The thumb of a prosthetic hand splits along its length; this is the rear half, which must carry the grip to the thumb's drive. Origin on the drive's motor axis, X to the tip, Y to the gripping side.

- Drive frame: 16.2 mm wide, base at Y -6.8, ending at X 10.5; M2 threads at X -4.2 and 7, Z ±6.2. Its clamp, 13.6 mm wide, runs on to X 19.5.
- Gearmotor: 10 mm round, its last 3.5 mm only 9.4 mm, from X 9.3 to 51.3, held by the frame only. Nothing may touch it.
- Front half: seam at Y -0.5 to X 50, then rising at 25.4° to the tip at X 76. It has two 2 mm pegs, 2.5 mm long, at X 29, Z ±7.9, and an M2 screw square to the seam at X 60.
- Rubber boot: a round bead grips the thumb near X 16, in a plane leaning 13°.
- A glued nail near the tip.

40 N presses on the pad at about X 60. A natural thumb is about 21 mm wide. Sweat; 200 a year.

The force at X 60 has to pass a motor that mustn't be touched, so this half is a stiff channel round it. I mill it from 7075: a ball mill shapes the back, soft jaws then hold it for the inside, and it is tumbled and anodised.

The trough has a radius of 5.5 mm, half a millimetre clear of the motor; at the edge of the motor's end, where the trough closes in a ball shape, 0.4 mm is left. Nylon is some 40 times softer: in this section 40 N would bend it by more than that half millimetre at the motor's end, and the front half, which follows it, would be pressed on to the motor. In aluminium the bend stays below 0.1 mm.

At the root a pocket fits over frame and clamp, with a floor 3.6 mm thick. Four countersunk M2 screws pull the frame against it. The bending at the front pair is 40 N x 53 mm = 2.1 N m; even the floor alone, with 7.9 mm of width left between the screw seats, would see about 125 MPa, far below the yield of 7075.

A groove 0.6 mm deep takes the boot's bead. Two 2.4 mm holes receive the pegs, a tapped hole at X 60 the front half's screw, and a flat the nail.

CAD program (CadQuery, mm):

```python
"""Thumb back. The thumb's spine: an aluminium channel that takes the grip from the pad to the worm frame, past the gearmotor."""

import math
import cadquery as cq

FRAME_BASE = -6.8
FRAME_X = (-9.5, 10.5)
FRAME_CLAMP = (12.7, 19.5)
FRAME_WIDE = 16.2
FRAME_SCREWS = [(x, z) for x in (-4.2, 7) for z in (-6.2, 6.2)]
THUMB_ROWS = [(-8.5, 0.6, 0, 11, 10.6, 3.4), (5, 0.6, 0, 11, 10.6, 3.4), (12, 0.6, 0, 11, 10.6, 2.8), (22, 0.6, 0, 11, 10.6, 2.8), (35, 0.6, 0, 9.8, 9.8, 2.5), (46, 0.9, 6, 9.2, 9.4, 2.4), (52.5, 2.4, 18, 8.7, 9.2, 2.4), (59.5, 5.9, 29, 8.5, 9, 2.4), (65.5, 9.6, 32, 8.1, 8.6, 2.4),
              (70.5, 11.8, 32, 6.9, 7.5, 2.3), (74, 12.8, 32, 4.8, 5.6, 2.2), (75.7, 13.1, 32, 2.4, 3.2, 2.1), (76.1, 13.2, 32, 0.9, 1.3, 2)]
THUMB_SEAM = [(-17, -0.5), (50, -0.5, 15), (83, 15.2)]
ROOT_BEVEL = ((-9.5, -6), (5, 1))
ROOT_SCREW_SEAT = -8.7
PEG_AT = (29, 7.9)
PEG_SIZE = (2, 2.5)
TROUGH_R = 5.5
TROUGH_END = 49.3
POCKET_CORNER = 1.6
NAIL_CORNERS = [(63, 19.6), (74, -3), (93, -3), (93, 19.6)]
THUMB_SCREW_X = 60
MOUTH_X = 17.5
MOUTH_LEAN = -13
MOUTH_GROOVE = (-1.5, 2, 0.6)
TAP_DRILL = {2: 1.6, 3: 2.5}
PITCH = {2: 0.4, 3: 0.5}
SINK_D = {2: 4.5, 3: 6.8}
CLEARANCE = {2: 2.2, 3: 3.4}
PRINT_GAP = 0.2  # play at each side of frame, clamp and pegs
MOUTH = cq.Location((MOUTH_X, 0, 0), (0, 0, 1), MOUTH_LEAN)  # in the thumb's frame


def tapped(m, depth):
    """A blind thread down from the origin along Y, with the tap drill's hole two pitches beyond it."""
    r, deep = TAP_DRILL[m] / 2, depth + 2 * PITCH[m]
    return (
        cq.Workplane("XY")
        .polyline([(0, 0), (m / 2, 0), (m / 2, -depth), (r, -depth), (r, -deep), (0, -deep - 0.36 * r)])
        .close()
        .revolve(360, (0, 0), (0, 1))
    )


def oval(a, b, n=2.0):
    """A closed outline, a to each side along X and b along Y. n: 2 is an ellipse, 6 nearly square."""
    edges = []
    for side in (1, -1):
        turns = [k * math.pi / 400 for k in range(401)]
        fine = [cq.Vector(a * math.copysign(abs(math.cos(t)) ** (2 / n), math.cos(t)), b * round(math.sin(t), 9) ** (2 / n), 0) * side for t in turns]
        run = [0]
        for p, q in zip(fine, fine[1:]):
            run.append(run[-1] + (q - p).Length)
        points, i = [fine[0]], 0
        for k in range(1, 12):
            s = run[-1] * k / 12
            while run[i + 1] <= s:
                i += 1
            points.append(fine[i] + (fine[i + 1] - fine[i]) * ((s - run[i]) / (run[i + 1] - run[i])))
        points.append(fine[-1])
        tangents = [cq.Vector(0, way * side * run[-1] / 12, 0) for way in (1, -1)]
        edges.append(cq.Edge.makeSpline(points, tangents=tangents, parameters=list(range(13)), scale=False))
    return cq.Wire.assembleEdges(edges)


def even(rows, count):
    """Rows at even steps, on curves that pass through the given ones and never overshoot them."""
    steps = [math.dist(a, b) for a, b in zip(rows, rows[1:])]
    rates = [[(v - u) / h for u, v in zip(a, b)] for a, b, h in zip(rows, rows[1:], steps)]
    slopes = [rates[0], *([2 * p * q / (p + q) if p * q > 0 else 0 for p, q in zip(a, b)] for a, b in zip(rates, rates[1:])), rates[-1]]
    out = []
    for i in range(count):
        s, k = i * sum(steps) / (count - 1), 0
        while k < len(steps) - 1 and s > steps[k]:
            s, k = s - steps[k], k + 1
        t, h = s / steps[k], steps[k]
        out.append([(1 + 2 * t) * (1 - t) ** 2 * a + t * (1 - t) ** 2 * h * p + t * t * (3 - 2 * t) * b + t * t * (t - 1) * h * q for a, b, p, q in zip(rows[k], rows[k + 1], slopes[k], slopes[k + 1])])
    return out


def across(x, y=0.0, z=0.0, lean=0.0):
    """A section's place across X: its X along Z, its Y along -Y."""
    lean = math.radians(lean)
    return cq.Location(cq.Plane((x, y, z), (0, 0, 1), (math.cos(lean), math.sin(lean), 0)))


def thumb_body():
    rows = even([(x, y, lean / 4, *rest) for x, y, lean, *rest in THUMB_ROWS], 32)
    sections = [oval(wide, thick, n).moved(across(x, y, 0, 4 * lean)) for x, y, lean, thick, wide, n in rows]
    return cq.Workplane(obj=cq.Solid.makeLoft(sections))


SEAM_SLOPE = math.atan2(THUMB_SEAM[2][1] - THUMB_SEAM[1][1], THUMB_SEAM[2][0] - THUMB_SEAM[1][0])
BELLY_SCREW = (THUMB_SCREW_X, THUMB_SEAM[1][1] + (THUMB_SCREW_X - THUMB_SEAM[1][0]) * math.tan(SEAM_SLOPE), 0)
BELLY_THREAD = 4.6
PEGS = [(PEG_AT[0], side * PEG_AT[1]) for side in (1, -1)]


def behind_seam():
    x, y, r = THUMB_SEAM[1]
    t = r * math.tan(SEAM_SLOPE / 2)
    return (
        cq.Workplane("XY")
        .moveTo(*THUMB_SEAM[0])
        .lineTo(x - t, y)
        .tangentArcPoint((x + t * math.cos(SEAM_SLOPE), y + t * math.sin(SEAM_SLOPE)), relative=False)
        .lineTo(*THUMB_SEAM[2])
        .lineTo(THUMB_SEAM[2][0], -20)
        .lineTo(THUMB_SEAM[0][0], -20)
        .close()
        .extrude(15, both=True)
    )


def side_cut(corners):
    return cq.Workplane("XY").polyline(corners).close().extrude(15, both=True)


def pocket(end, wide):
    return (
        cq.Workplane("XY")
        .box(end + POCKET_CORNER + 12, 5 - FRAME_BASE, wide + 2 * PRINT_GAP, centered=(False, False, True))
        .edges("|Y")
        .fillet(POCKET_CORNER)
        .translate((-12, FRAME_BASE, 0))
    )


def gearmotor_trough():
    """The gearmotor lies free, half a millimetre from the walls, and 0.4 at the edge of its end."""
    trough = (
        cq.Workplane("XZ")
        .lineTo(0, TROUGH_R)
        .lineTo(TROUGH_END, TROUGH_R)
        .tangentArcPoint((TROUGH_END + TROUGH_R, 0), relative=False)
        .close()
        .revolve(180, (0, 0), (1, 0))
    )
    above = (
        cq.Workplane("XZ")
        .center(TROUGH_END / 2, 0)
        .slot2D(TROUGH_END + 2 * TROUGH_R, 2 * TROUGH_R)
        .extrude(-TROUGH_R)
    )
    return trough.union(above)


def mouth_band():
    """What lies outside the floor of the round groove that takes the boot's bead, just inside its mouth."""
    (at, r, deep), steps = MOUTH_GROOVE, (-0.9, -0.7, -0.4, 0, 0.4, 0.7, 0.9)
    (_, y, _, thick, wide, n), lean = THUMB_ROWS[2], math.radians(MOUTH_LEAN)
    middle = (y - at * math.sin(lean)) / math.cos(lean)
    rings = []
    for k in steps:
        out = r * (1 - math.sqrt(1 - k * k)) - deep
        place = cq.Location(cq.Plane((at + r * k, middle, 0), (0, 1, 0), (1, 0, 0)))
        rings.append(oval(thick / math.cos(lean) + out, wide + out, n).moved(MOUTH * place))
    floor = cq.Solid.makeLoft(rings)
    block = cq.Workplane("XY").box(2 * (r * steps[-1] - 0.05), 40, 40).translate((at, 0, 0))
    return cq.Workplane(obj=block.val().moved(MOUTH)).cut(cq.Workplane(obj=floor))


back = (
    thumb_body()
    .intersect(behind_seam())
    .cut(side_cut(NAIL_CORNERS))
    .cut(side_cut([*ROOT_BEVEL, (ROOT_BEVEL[0][0], ROOT_BEVEL[1][1])]))
)

# What frame and gearmotor take up in the thumb, and the groove for the boot's bead
back = (
    back.cut(pocket(FRAME_X[1], FRAME_WIDE))
    .cut(pocket(FRAME_CLAMP[1], -2 * FRAME_BASE))
    .cut(gearmotor_trough())
    .cut(mouth_band())
)

# The seats and clearance holes of the ISO 10642 root screws
back = (
    back.copyWorkplane(cq.Workplane("XZ", origin=(0, ROOT_SCREW_SEAT, 0)))
    .pushPoints(FRAME_SCREWS)
    .cskHole(CLEARANCE[2], SINK_D[2], 90, depth=3)
    .pushPoints(FRAME_SCREWS)
    .circle(SINK_D[2] / 2)
    .cutBlind(2)
)

back = back.cut(
    tapped(2, BELLY_THREAD)
    .rotate((0, 0, 0), (0, 0, 1), math.degrees(SEAM_SLOPE))
    .translate(BELLY_SCREW)
)

back = (
    back.copyWorkplane(cq.Workplane("XZ", origin=(0, THUMB_SEAM[0][1], 0)))
    .pushPoints(PEGS)
    .circle(PEG_SIZE[0] / 2 + PRINT_GAP)
    .cutBlind(PEG_SIZE[1] + 0.5)
)

result = back
```
